A driven wheel of an indoor AGV needs a hub between its reducer shaft and a press-on tyre. The shaft is 14 mm in diameter and runs 24.5 mm beyond its shoulder, with a 5 mm key 20 mm long that stands 2 mm proud, and an M5 thread in its end for a screw and a 22 mm washer, 5 mm thick. The tyre is 36 mm wide on a steel band of 120 mm bore and 126 mm outside diameter. Expect 290 N on the tyre, 30 N m of peak torque in both directions and 150 rpm. From the shaft's shoulder, a suspension arm lies 3 mm inboard and the side cover 53 mm outboard. Ten hubs are needed a year, for dry halls.

The tyre's band needs a round, concentric seat, so I turn the hub from 6061-T6. The seat measures 120.08 mm, which is 0.08 mm tight in the band. A 3 mm flange of 126 mm diameter gives the band a stop when it is pressed on.

The web is 25 mm thick, 0.5 mm more than the shaft's length, so the end washer clamps the hub against the shoulder and not the shaft's end. The key sees 30 N m / 8 mm = 3.75 kN on 2 × 20 mm, or 94 MPa, which this alloy bears.

A 100 mm recess, 14 mm deep, takes the washer and screw head inside the hub's 39 mm width and leaves a 10 mm rim under the tyre. Six 22 mm holes lighten the web. They leave 11 mm between neighbours and stay clear of the washer.

CAD program (CadQuery, mm):

```python
"""Wheel hub."""

import cadquery as cq

TYRE_W = 36
BAND_D = 126
HUB_D = 120
HUB_WEB = 25
HUB_FLANGE = 3
HUB_RECESS = 100
SHAFT_D = 14
KEY_W = 5
KEYWAY_TO = 9.3


def turned(*profile):
    """A round piece from its half section (radius, z)."""
    return cq.Workplane("XZ").polyline(profile).close().revolve(360, (0, 0, 0), (0, 1, 0))


def hub_profile():
    r, top = HUB_D / 2 + 0.04, HUB_FLANGE + TYRE_W  # 0.08 tight in the tyre's steel band
    return [(BAND_D / 2, 0), (BAND_D / 2, HUB_FLANGE), (r, HUB_FLANGE), (r, top - 1), (r - 1, top)]


top, bore = HUB_FLANGE + TYRE_W, SHAFT_D / 2
hub = turned(*hub_profile(), (HUB_RECESS / 2, top), (HUB_RECESS / 2, HUB_WEB), (bore, HUB_WEB), (bore, 0.5), (bore + 0.5, 0))
hub = hub.cut(cq.Workplane("XY").box(KEYWAY_TO, KEY_W, HUB_WEB, centered=(False, True, False)))
hub = hub.cut(cq.Workplane("XY").polarArray(33, 0, 360, 6).circle(11).extrude(HUB_WEB))

result = hub
```
